- Closes the top of a submerged pump's chamber stack and leads coolant into the cast head above. Heights run down from the head's flat neck face, 83 mm across. Two opposite grooves for the straps' screws, about 18 mm wide, cut into this face from its edge to 30 mm from the axis.
- Head: a nose 49.96 mm in diameter stands 5 mm down from that face, with a 40 mm waterway in it. The shell is centred on the nose. An O-ring of 50 x 3 mm round the nose seals the joint and needs 20% squeeze.
- Below: a sheet shell, 84 mm outside with a 1 mm wall. Its rim is bored to 82 mm, 4 mm deep, and ends 20 mm below the neck face. This joint is never opened.
- Two straps lie along the stack, their inner faces 42 mm from the axis, and press it against the head with 2,000 N.
- Inside: up to 1.6 bar; water-based coolant at 0 to 80 °C with grit.
- 10,000 a year.

The shell has to centre on two neighbours, seal against one and resist coolant. I draw it from 304 sheet, which 10,000 a year pays for, and turn only the mouth and the lower spigot, in one chucking so that they share an axis.

The O-ring sits in a pressed recess 2.4 mm deep, which squeezes its 3 mm cord by 20%. The head's nose forms the inner wall. The flat round the recess lands on the neck, so the depth of the recess sets the squeeze, however hard the straps pull. The floor is about 4 mm wide, giving the cord's 7.1 mm² more than 9 mm² to spread in. The sloped outer wall stops the cord about 29.4 mm from the axis, so it seals on the neck's face and stays clear of the grooves at 30 mm.

The sheet is 1.5 mm because of the lower joint. The spigot is 81.96 mm across and the wall's inside 81 mm, which leaves 0.48 mm of metal. A straight 1 mm wall would be 82 mm inside, with nothing left to turn. The spigot is 2 mm long; it centres the lower shell and backs the weld.

The part in CadQuery (millimetres):

```python
"""Upper shell."""

import math
import cadquery as cq

FIT = 0.04
STACK_D = 84
END_SHEET = 1.5
WELD_Z, NECK_Z = 199, 219
STACK_MOUTH = 50
SEAM_D = 82
WELD_LAP = 2
RECESS_D = 58
RECESS_H = 2.4

END_MID = END_SHEET / 2
OUTER_R = STACK_D / 2
INNER_R = OUTER_R - END_SHEET
SPIGOT_R = (SEAM_D - FIT) / 2
BOTTOM_Z = WELD_Z - WELD_LAP - NECK_Z

# the recess wall, on the middle line of the sheet
FOOT_R = RECESS_D / 2 + 0.4
HEAD_R = RECESS_D / 2 + 1.6
MITRE = END_MID * math.tan(math.atan2(RECESS_H, HEAD_R - FOOT_R) / 2)

shell = (
    cq.Workplane("XZ")
    .polyline([
        (STACK_MOUTH / 2, -RECESS_H),
        (FOOT_R - MITRE, -RECESS_H),
        (HEAD_R - MITRE, 0),
        (OUTER_R, 0),
        (OUTER_R, BOTTOM_Z + WELD_LAP),
        (SPIGOT_R, BOTTOM_Z + WELD_LAP),  # its spigot centres the lower shell and backs the weld
        (SPIGOT_R, BOTTOM_Z),
        (INNER_R, BOTTOM_Z),
        (INNER_R, -END_SHEET),
        (HEAD_R + MITRE, -END_SHEET),
        (FOOT_R + MITRE, -RECESS_H - END_SHEET),
        (STACK_MOUTH / 2, -RECESS_H - END_SHEET),
    ])
    .close()
    .revolve(360, (0, 0, 0), (0, 1, 0))
)

# bends: (edge radius, height, bend radius)
BENDS = [
    (FOOT_R - MITRE, -RECESS_H, 1.8 - END_MID),
    (FOOT_R + MITRE, -RECESS_H - END_SHEET, 1.8 + END_MID),
    (HEAD_R - MITRE, 0, 1.8 + END_MID),
    (HEAD_R + MITRE, -END_SHEET, 1.8 - END_MID),
    (OUTER_R, 0, 2 + END_MID),
    (INNER_R, -END_SHEET, 2 - END_MID),
]
for r, z, bend in BENDS:
    shell = (
        shell.edges("%CIRCLE")
        .filter(lambda e: abs(e.radius() - r) < 1e-3 and abs(e.Center().z - z) < 1e-3)
        .fillet(bend)
    )

result = shell
```
